A suction hose joins a surgical handpiece here, and must be able to turn so that it does not pull on the surgeon's wrist.

Interfaces, from the end of a fixed 316 steel sleeve:
- sleeve bore 7 mm, 9.5 mm deep, going on at 4.5 mm;
- an O-ring, 5.5 x 1 mm, lies against the bore's floor;
- two opposite screws 4.7 mm in have 1.2 mm dog points that reach to 2.9 mm from the axis, to keep the part in;
- hose of 6 to 7 mm bore;
- a cord relief runs parallel, 15.7 mm off the axis, 6.9 mm in radius at 10.5 mm behind the sleeve's end and 4.4 mm at 38 mm. The part must pass it through a full turn, and the hose should be able to point away from it.

Cuttings of 3.5 mm pass through at 0.8 bar vacuum. The tip may take 100 N sideways. Saline, washing, steam at 134 °C. Yearly need: 2,000.

A bent tube gives a smooth way for the cuttings. I use 316 tube, 7.94 mm outside with a 1.8 mm wall, which leaves a bore of about 4.3 mm. It is bent 20° at a 16 mm radius, two diameters, and the straight ends are turned. Stainless turning in a stainless sleeve can gall, so it is chromed.

The stem is 6.92 mm in diameter. Its end drops to 5.5 mm to make room for the O-ring, squeezed by 25%. A groove 1.6 mm wide with a 5.6 mm root takes the dog points, so the part turns but cannot pull out.

With 100 N at the tip, 21 mm out, the stem is weakest at this groove: about 1,100 N mm / 11 mm³ = 100 MPa, half of the steel's yield.

The hose end is a cone from 5.7 to 7.5 mm, so it grips both hose sizes, with three shallow grooves. The bare tip passes the cord relief with 0.9 mm to spare. A fitted hose will lean on the relief when turned that way.

The part in FreeCAD (millimetres):

```python
"""Spigot."""

import FreeCAD as App
import Part
from FreeCAD import Vector
from math import cos, radians, sin

STEM_D = 6.92
STEM_L = 9.5
STEM_TIP_D = 5.5
RING_ROOM = 1.4
GRUB_X = 4.7
STEM_GROOVE = (GRUB_X - 0.9, 1.6, 5.6)
TUBE_D, TUBE_WALL, BEND_AT, BEND_R, BEND_ANGLE, SPIGOT_LEG, SPIGOT_GAP = 7.938, 1.8, 1.5, 16, 20, 15, 0.1
HOSE_CONE, HOSE_GROOVES = [(0, 2.85), (-12.3, 3.75)], [(-3.5 - 3.2 * k, 1.1, 5.5 + 0.5 * k) for k in range(3)]  # from the tip


def polar(r, angle):
    return r * cos(radians(angle)), r * sin(radians(angle))


def turned(points, placement):
    outline = Part.makePolygon([Vector(x, y, 0) for x, y in points + points[:1]])
    solid = Part.Face(outline).revolve(Vector(0, 0, 0), Vector(1, 0, 0), 360)
    solid.Placement = placement
    return solid


def groove_ring(x, width, root, placement):
    return turned([(x, root / 2), (x + width, root / 2), (x + width, root), (x, root)], placement)


def disc(radius):
    return Part.Face(Part.Wire(Part.makeCircle(radius, Vector(-BEND_AT, 0, 0), Vector(1, 0, 0))))


STEM = [(-SPIGOT_GAP, STEM_D / 2), (STEM_L - RING_ROOM, STEM_D / 2), (STEM_L - RING_ROOM, STEM_TIP_D / 2),
        (STEM_L - SPIGOT_GAP - 0.25, STEM_TIP_D / 2), (STEM_L - SPIGOT_GAP, STEM_TIP_D / 2 - 0.15)]
SPIGOT_WAY = Vector(*polar(1, 180 + BEND_ANGLE), 0)
BEND_CENTRE = Vector(-BEND_AT, -BEND_R, 0)
BEND_AXIS = Vector(0, 0, 1)
BEND_END = BEND_CENTRE + Vector(*polar(BEND_R, 90 + BEND_ANGLE), 0)
SPIGOT_TIP = BEND_END + SPIGOT_WAY * SPIGOT_LEG

stem = App.Placement()
tip = App.Placement(SPIGOT_TIP, App.Rotation(BEND_AXIS, 180 + BEND_ANGLE))

section = disc(TUBE_D / 2).cut(disc(TUBE_D / 2 - TUBE_WALL)).Faces[0]
straight = section.extrude(Vector(STEM[-1][0] + BEND_AT, 0, 0))
bend = section.revolve(BEND_CENTRE, BEND_AXIS, BEND_ANGLE)
leg = section.rotated(BEND_CENTRE, BEND_AXIS, BEND_ANGLE).extrude(SPIGOT_WAY * SPIGOT_LEG)
spigot = straight.fuse(bend).fuse(leg)

for outline, placement in ((STEM, stem), (HOSE_CONE, tip)):
    spigot = spigot.cut(turned([(outline[0][0], TUBE_D), *outline, (outline[-1][0], TUBE_D)], placement))
spigot = spigot.cut(groove_ring(*STEM_GROOVE, stem))
for groove in HOSE_GROOVES:
    spigot = spigot.cut(groove_ring(*groove, tip))

result = spigot
Part.show(result)
```
